If a robot's first arm overruns, a lug under it hits a urethane cushion. This part sits between them and spreads the blow.

- Datum: the arm's pivot axis. The cushion's free face, 18 mm long and 10.5 mm high, lies in a plane 34.3 mm from the axis and runs from 46 to 64 mm along that plane.
- The lug's face lies in a plane 27.5 mm from the axis, 51 to 71 mm along it. At first contact it is tilted 5.5° to the cushion, and the gap narrows towards the axis. Contact should be flat in plan.
- The part rests on a ledge, and its back is glued to the cushion's free face. The lug's lower end passes 5 mm above the ledge, the arm 12 mm above. The lug is cast with 3° of draft, wider at its top.
- Peak force: about 6.3 kN, estimated.
- A mirrored stop stands on the other side.
- Two per robot, 2,000 a year.

The tilted gap calls for a wedge. Taken from the two planes, it is 11.4 mm thick at the end near the axis and 13.0 mm at the other, so the lug lands flat in plan.

I lay the wedge's outline in the sheet and laser cut it from 9.53 mm mild steel plate. The angle then comes from the cut and needs no milling. The plate's thickness becomes the height: 2.5 mm under the arm, and overlapping the lug by 4.5 mm. Because of the lug's draft, the plate's upper edge is touched first.

The face is 18 mm long, like the cushion, which then sees 6,300 / (18 × 9.53) = 37 MPa at the peak. The corners are rounded 0.5 mm.

The outline is the same from top to bottom, so the plate turned over fits the mirrored stop. One part number covers both sides.

The part in CadQuery (millimetres):

```python
"""Shoulder bumper plate. A wedge that lies on the ledge, with its back on the pad (the cushion) and its thin end towards the arm's pivot axis; turned over, it serves the other side.
The origin is not the pivot axis but the middle of the pad's free face, at the ledge's height: x runs along that face away from the axis, y into the pad, z up."""

import cadquery as cq

SHOULDER_STOP_ANGLE, STRIKER_GAUGE, STRIKER_CORNER = 111, 9.53, 0.5
BUMPER_ANGLE, BUMPER_SETBACK = 116.5, 6.8  # with the shoulder at this angle, the pad's face is parallel to the lug's and so far behind it
BUMPER_SPAN = (46, 64)
LUG = (61, 20)
LUG_SIZE = (20, 15)


def at_shoulder_stop(side, x, behind, angle=BUMPER_ANGLE):
    """Arm 1's frame at this angle to that side, moved x along the lug's face and so far behind it."""
    turn = cq.Location(cq.Vector(0, 0, 0), cq.Vector(0, 0, 1), 90.0 + side * angle)
    return turn * cq.Location(cq.Vector(x, side * (LUG[1] + LUG_SIZE[1] / 2 + behind), 0))


def at_pad_face(side):
    return at_shoulder_stop(side, sum(BUMPER_SPAN) / 2, BUMPER_SETBACK)


r = STRIKER_CORNER
ends = BUMPER_SPAN[0] + r, BUMPER_SPAN[1] - r
front = [at_shoulder_stop(1, x, r, SHOULDER_STOP_ANGLE) for x in ends]
back = [at_shoulder_stop(1, x, BUMPER_SETBACK - r) for x in ends[::-1]]
corners = [(at_pad_face(1).inverse * corner).toTuple()[0][:2] for corner in front + back]

result = cq.Workplane("XY").polyline(corners).close().offset2D(r, "arc").extrude(STRIKER_GAUGE)
```
